- Job: holds the telescoping bar of an exoskeleton's right shank at the chosen length.
- Datum: ankle axis; x forward, y up the shank, z outward from the leg frame's underside.
- Bar: 20 x 12 mm, along y, at x 29 to 49 and z 30 to 42. It slides when released.
- Leg frame: face at z = 5, four M4 screws from below at x 24 and 38, y 246 and 283.
- Cam lever: M5 stud along x at y 283, z 46, pulling 4 kN; its sleeve bears at x = 54.
- Index nut on the stud, bearing at x = 18. Its three 3 mm pins at y 278, 283 and 288, z 36, enter the bar by 2 mm. An M3 stop screw for it sits at y 283, z 30.5.
- Keeper screw over the bar: M5 at x 39, y 245. Its 6 mm shoulder passes through a 6.4 mm slot along the bar and seats on the clamp at z = 30.
- Loads: 1,250 N along the bar, 60 N m about z.
- Covers with a rounded corner leave room to x = 56, and at x = 54 up to z = 53.
- 60 a year, indoors.

The bar has to slide freely, then be gripped and pinned. I mill one block of 7075, 36 x 54 mm and 46.5 high, with a slot 0.04 mm wider than the bar on each side.

The two jaws do different work. The rear one is 11 mm thick and stays stiff, because the three index pins run through it in 3.1 mm holes and pass the 1,250 N into it. The front one is 5 mm thick and does the bending. A relief 6 mm deep at its root lengthens the free jaw below the stud from 16 to 22 mm, which makes it about 2.6 times as easy to bend, so less of the lever's 4 kN is lost in closing the gap.

Above the bar the rear jaw is needed only where the stud passes, so it is cut down below y = 275. A pocket from the frame side, 15 mm deep, takes out more weight and leaves the four M4 threads standing in solid metal.

The model, in CadQuery:

```python
"""Right shank clamp."""

import cadquery as cq

SHANK = 395


def grid(xs, ys):
    return [(x, y) for x in xs for y in ys]


CRANK_T = 12
AXIS_Z = 36
FLOOR = 5
DOWEL = 3
DOWEL_HOLE = DOWEL + 0.1
CRANK_Z = AXIS_Z - CRANK_T / 2
BAR_X = (29, 49)
BAR_MID = sum(BAR_X) / 2
CLAMP_X, CLAMP_Y, CLAMP_TOP = (18, 54), (238, 292), 51.5  # from the ankle
CLAMP_HOLES = grid((24, 38), (246, 283))
KEEPER_Y, SHANK_STUD = 245, (283, 46)  # the keeper's broad head holds the bar down where the foot's offset would lift it
INDEX_PITCH = 5
SHANK_NUT = (16, 18, 5)
SHANK_PINS = [INDEX_PITCH * k for k in (-1, 0, 1)]
INDEX_STOP_Z = 30.5
STUD_WAY = 5.5


def block(xs, ys, start, end):
    """A box between two x, two y and two z values."""
    return (
        cq.Workplane("XY")
        .box(xs[1] - xs[0], ys[1] - ys[0], end - start, centered=False)
        .translate((xs[0], ys[0], start))
    )


def holes(points, diameter, start, end, plane="XY"):
    """Round cutters from start to end along the plane's normal."""
    return (
        cq.Workplane(plane)
        .workplane(offset=start)
        .pushPoints(points)
        .circle(diameter / 2)
        .extrude(end - start)
    )


def make_right_shank_clamp():
    clamp = block(CLAMP_X, CLAMP_Y, FLOOR, CLAMP_TOP).edges("|Z").fillet(2)
    clamp = clamp.cut(block((BAR_X[0] - 0.04, BAR_X[1] + 0.04), (0, SHANK), CRANK_Z, CLAMP_TOP))
    clamp = clamp.cut(block((BAR_X[1] - 6.5, BAR_X[1] + 0.04), (0, SHANK), CRANK_Z - 6, CRANK_Z))  # the front jaw bends from the root of this relief
    clamp = clamp.cut(holes([(BAR_MID, KEEPER_Y)], 5, CRANK_Z - 11, CRANK_Z))
    clamp = clamp.cut(holes(CLAMP_HOLES, 4, FLOOR, FLOOR + 10))
    clamp = clamp.cut(
        block((CLAMP_X[0] + 3, CLAMP_X[1] - 5), (CLAMP_Y[0] + 13, CLAMP_Y[1] - 14), FLOOR, CRANK_Z - 10)
        .edges("|Z")
        .fillet(4.5)
    )  # lightening
    clamp = clamp.cut(block((0, BAR_MID), (0, SHANK_STUD[0] - SHANK_NUT[0] / 2), CRANK_Z + CRANK_T, CLAMP_TOP))  # the rear jaw rises past the bar only in front of the index nut
    clamp = clamp.cut(holes([SHANK_STUD], STUD_WAY, *CLAMP_X, "YZ"))
    clamp = clamp.cut(holes([(SHANK_STUD[0] + y, AXIS_Z) for y in SHANK_PINS], DOWEL_HOLE, CLAMP_X[0], BAR_X[0], "YZ"))
    clamp = clamp.cut(holes([(SHANK_STUD[0], INDEX_STOP_Z)], 3, CLAMP_X[0], CLAMP_X[0] + 7, "YZ"))
    return clamp


result = make_right_shank_clamp()
```
